Design the sliding catch that holds an energy meter on its rail. Datum: rail centre and rail front face; "behind" is away from the meter.

- Rail flange: edge 17.5 from centre, 1 mm thick.
- Guide in the base: 15.2 wide, 5 deep behind the face, with side grooves to 9.7 from the centreline, 0 to 2.2 behind, closed at 19.4 from rail centre.
- Case end wall: inner face at 43.3, outer at 45, with a notch 15.1 wide.
- Coil spring, 3.4 diameter, 18 long at rest, axis 1.9 behind. It pushes inward from a fixed fin, 1.4 wide, at 39 to 42. Force 7.3 N at rest, rising 1.8 N/mm. It is fitted after the latch, from behind; the case's end wall goes on after both.
- Snaps on by pressing the meter to the rail, clamps without rattle, and releases with a screwdriver within 3 mm.
- Survives a 50 N pull. 30,000 a year.

Acetal slides on the base without grease and moulds in one piece. The body is 14.8 mm wide and 4.8 thick, cored from behind to even out the walls.

A slope of about 45° on the nose lets the rail push the latch aside. Behind the flange, a 45° shoulder touches the edge 0.7 mm before the latch is home, so the spring clamps with 7.3 + 0.7 × 1.8 = 8.6 N and takes up play. The nose then reaches 1.8 mm behind the flange.

Wings 1.6 mm wide run in the grooves. They stop at the closed ends one way and, after 3 mm, at the end wall the other. There 50 N bears on 2 × 1.45 × 1.8 mm, about 10 MPa.

The spring's pocket has a window behind, through which it is fed, and a 1.8 mm lip that keeps its end in. A slit passes the fin as the latch slides in. The tab stands 4.5 mm out of the case, with a 4 mm eye for the screwdriver.

CAD program (FreeCAD, mm):

```python
"""Rail latch. The rail's centre is at Y = 0 and its front face at Z = 5; Z points to the meter, and the latch slides out toward -Y."""

import math

import FreeCAD as App
import Part
from FreeCAD import Vector

LENGTH = 90
WALL = 1.7
DRAFT = 0.5
PLAY = 0.2
SEAM = 0.3
SIDES = (-1, 1)
RAIL_W, CHANNEL, SEAT_Z, FLANGE_T = 35, 35.4, 5, 1
LATCH_W, LATCH_H, LATCH_OUT, DIMPLE_D, DIMPLE_Z = 14.8, 4.8, 4.5, 0.8, 1.5
LATCH_TRAVEL = 3
WING = 1.6
WING_Z = 3
CORE_X = 4.7
WING_END = CHANNEL / 2 + WALL
LATCH_TIP, TIP_Z, LAND_GAP, LATCH_BITE = 15, 2.9, 0.45, 0.7  # the rail holds the latch out by its bite
EYE_D, EYE_Y = 4, 46  # for a screwdriver
SPRING_D = 3.4
SPRING_FITTED = 18
SPRING_Y = 39
SPRING_Z = 3.1
FIN, SPRING_LIP, SPRING_WINDOW = (1.4, 3), 1.8, 6.5

outer, tip, seat = -LENGTH / 2 - LATCH_OUT, -LATCH_TIP, SPRING_FITTED - SPRING_Y
wing_l = LENGTH / 2 - WALL - LATCH_TRAVEL - WING_END
bite, flange = LATCH_BITE - RAIL_W / 2, SEAT_Z - FLANGE_T
spread = 2 * LATCH_H * math.tan(math.radians(DRAFT))


def flared(width, y_min, y_max, z=0):
    """A block as high as the latch, given by its foot, that widens upwards by the draft."""
    sections = []
    for grow, height in ((0, z), (spread / 2, z + LATCH_H)):
        x, y0, y1 = width / 2 + grow, y_min - grow, y_max + grow
        sections.append(Part.makePolygon([
            Vector(-x, y0, height),
            Vector(x, y0, height),
            Vector(x, y1, height),
            Vector(-x, y1, height),
            Vector(-x, y0, height),
        ]))
    return Part.makeLoft(sections, True, True)


def profile(points):
    """A (Y, Z) outline extruded across the whole latch."""
    corners = [Vector(-LATCH_W, y, z) for y, z in points]
    face = Part.Face(Part.makePolygon(corners + corners[:1]))
    return face.extrude(Vector(2 * LATCH_W, 0, 0))


latch = flared(LATCH_W - spread, outer + spread / 2, tip - spread / 2)
outer_face = min(latch.Faces, key=lambda face: face.CenterOfMass.y)
latch = latch.makeFillet(0.4, outer_face.Edges)
latch = latch.cut(Part.makeSphere(DIMPLE_D, Vector(0, outer - DIMPLE_D + 0.15, DIMPLE_Z)))

# nose: a 45 degree shoulder that clamps the flange, a land behind it, and a lead-in
shoulder = profile([
    (bite + flange - LATCH_H, LATCH_H),
    (bite + LAND_GAP, flange - LAND_GAP),
    (tip - 0.6, flange - LAND_GAP),
    (tip, TIP_Z + 0.4),
    (tip, LATCH_H),
])
lead_in = profile([(-CHANNEL / 2 - 0.4, 0), (tip, 0), (tip, TIP_Z)])
latch = latch.cut(shoulder).cut(lead_in)

# wings
wing_w = LATCH_W + 2 * WING
wings = Part.makeBox(wing_w, wing_l, LATCH_H - WING_Z, Vector(-wing_w / 2, -WING_END - wing_l, WING_Z))
latch = latch.fuse(wings).removeSplitter()

# spring pocket
latch = latch.cut(
    flared(SPRING_D + 2 * PLAY, seat - SPRING_FITTED - FIN[1] - SEAM, seat, SPRING_Z - SPRING_D / 2 - 0.1)
)

# the eye, a window through which the squeezed spring goes in, and a slit that passes the base's fin
eye = Part.makeCone(EYE_D / 2, EYE_D / 2 + spread / 2, LATCH_H, Vector(0, -EYE_Y, 0))
window = flared(SPRING_D + PLAY, seat - SPRING_LIP - SPRING_WINDOW, seat - SPRING_LIP)
slit = flared(FIN[0] + 2 * PLAY, seat - 0.1, tip + 0.9)
latch = latch.cut(eye).cut(window).cut(slit)

# cored from below
core_l = -WING_END - outer - WALL
core_h = LATCH_H - WALL
core_x, core_y = 2.4 / 2, core_l / 2
inset = core_h * math.tan(math.radians(DRAFT))
core = Part.makeWedge(
    -core_x, 0, -core_y, -core_y + inset, -core_x + inset,
    core_x, core_h, core_y, core_y - inset, core_x - inset,
)
core.rotate(Vector(0, 0, 0), Vector(1, 0, 0), 90)  # a wedge narrows along its Y
for i in SIDES:
    latch = latch.cut(core.translated(Vector(i * CORE_X, outer + WALL + core_l / 2, 0)))

result = latch
Part.show(result)
```
